On two slides of a measuring machine, a shaft takes torque from a large belt wheel and passes it to a small pulley that pulls the slide by a toothed belt. Measured along the axis from the housing's front face, two ball bearings (bore 12 mm, 8 wide, inner ring 17.1 outside) lie at -12 to -4 and -38.6 to -30.6 mm; they go on from opposite ends, and the shaft must keep their inner rings apart. The wheel's hub spans 0.5 to 18.5 and the pulley's 26.5 to 46.5; both have 12 mm bores with keyways 1.8 deep for 4 x 4 x 16 keys. The slide's belt pulls at 39.5, with 300 N in steady running and up to 460 N at peaks, torque reverses up to 2.3 N m, and speed reaches 333 rpm. 800 are needed a year, for clean indoor use.

The belt pulls well outside the bearings, so bending governs. At the inner end of the first keyway, 1 mm from the housing's face, the moment is 460 x 38.5 = 17.7 N m. The slotted 12 mm section has a modulus of about 131 mm³, which gives 135 MPa at peaks and 88 in steady running. The shaft turns under this load, so it reverses with each turn. If the keyway's notch doubles the stress, the 176 MPa of steady running stays below the roughly 250 MPa that plain C45 steel endures, but the 270 MPa of the peaks does not. Peaks come back with starts and stops, so the shaft must be made of quenched and tempered C45, which endures roughly 300 MPa.

The shaft is turned, its keyways are milled and its bearing seats ground to 12.005 mm for a light press. The pulley end is only 11.97, so the front bearing slides over it freely before it reaches its seat. A 16 mm collar, 18.6 long, spaces the inner rings and stays inside their 17.1 mm, clear of the seals.

Both keyways are 2.5 deep and lie in one line, so one set-up mills them. The shaft ends at 47, 0.5 mm past the pulley.

CAD program (build123d, mm):

```python
"""Drive shaft."""

import math
from build123d import *

BELT_OUT = 39.5
STAGE_OUT = 13.5
DRIVE_H = 40
BEARING_ID = 12
BEARING_W = 8
BEARING_LIP = 4
SHAFT_SEAT = 12.005
WAVE_WASHER_HIGH = 1.4
SHAFT_COLLAR, SHAFT_END = 16, 47
KEY_L = 16
KEY_W = 4
KEY_SUNK = 2.5
Y = Vector(0, 1, 0)
Z = Vector(0, 0, 1)
CUT = Mode.SUBTRACT


def outline(corners):
    """The face within corners (u, v) or (u, v, radius)."""
    points, turns = [Vector(*c[:2]) for c in corners], []
    for k, (here, corner) in enumerate(zip(points, corners)):
        if len(corner) < 3 or corner[2] <= 0:
            turns.append([here])
            continue
        back, on = (points[k - 1] - here).normalized(), (points[(k + 1) % len(points)] - here).normalized()
        half = math.acos(back.dot(on)) / 2
        reach = corner[2] / math.tan(half)
        turns.append([here + back * reach, here + (back + on).normalized() * corner[2] * (1 / math.sin(half) - 1), here + on * reach])
    edges = []
    for turn, after in zip(turns, turns[1:] + turns[:1]):
        if len(turn) == 3:
            edges.append(Edge.make_three_point_arc(*turn))
        if (after[0] - turn[-1]).length > 1e-6:
            edges.append(Edge.make_line(turn[-1], after[0]))
    face = Face(Wire(edges))
    return face if face.normal_at().Z > 0 else -face


def rectangle(u, v, *radius):
    return [(u[0], v[0], *radius), (u[1], v[0], *radius), (u[1], v[1], *radius), (u[0], v[1], *radius)]


def about(middle, half):
    return middle - half, middle + half


def prism(plane, corners, length, mode=Mode.ADD):
    extrude(plane * outline(corners), amount=abs(length), dir=plane.z_dir * math.copysign(1, length), mode=mode)


def turned(profile, mode=Mode.ADD):
    """Revolves corners (r, z) about z."""
    revolve(Plane.XZ * outline(profile), axis=Axis.Z, mode=mode)


BEARINGS_Z = (-BEARING_LIP - BEARING_W, WAVE_WASHER_HIGH - DRIVE_H)


def shaft_profile(tail):
    """A collar between the two bearing seats; tail is what lies behind the rear one."""
    r, end, collar = SHAFT_SEAT / 2, BEARING_ID / 2 - 0.015, SHAFT_COLLAR / 2
    front, rear = BEARINGS_Z[0], BEARINGS_Z[1] + BEARING_W
    return [*tail, (r, 0.5 - DRIVE_H), (r, rear), (collar, rear), (collar, front), (r, front), (r, -BEARING_LIP), (end, -BEARING_LIP), (end, SHAFT_END - 0.5), (end - 0.5, SHAFT_END), (0, SHAFT_END)]


DRIVE_SHAFT = shaft_profile([(0, -DRIVE_H), (BEARING_ID / 2 - 0.5, -DRIVE_H)])
PULLEY_KEYS = [(BEARING_ID, out - 4.5) for out in (STAGE_OUT, BELT_OUT)]
KEY_OUTLINE = rectangle(about(0, KEY_L / 2), about(0, KEY_W / 2), KEY_W / 2)


def keyway(d, z):
    """The floor of a shaft's keyway."""
    return Plane(origin=(0, KEY_SUNK - d / 2, z), x_dir=Z, z_dir=-Y)


profile = DRIVE_SHAFT
keys = PULLEY_KEYS

with BuildPart() as body:
    turned(profile)
    for key in keys:
        prism(keyway(*key), KEY_OUTLINE, KEY_W, CUT)

result = body.part
```
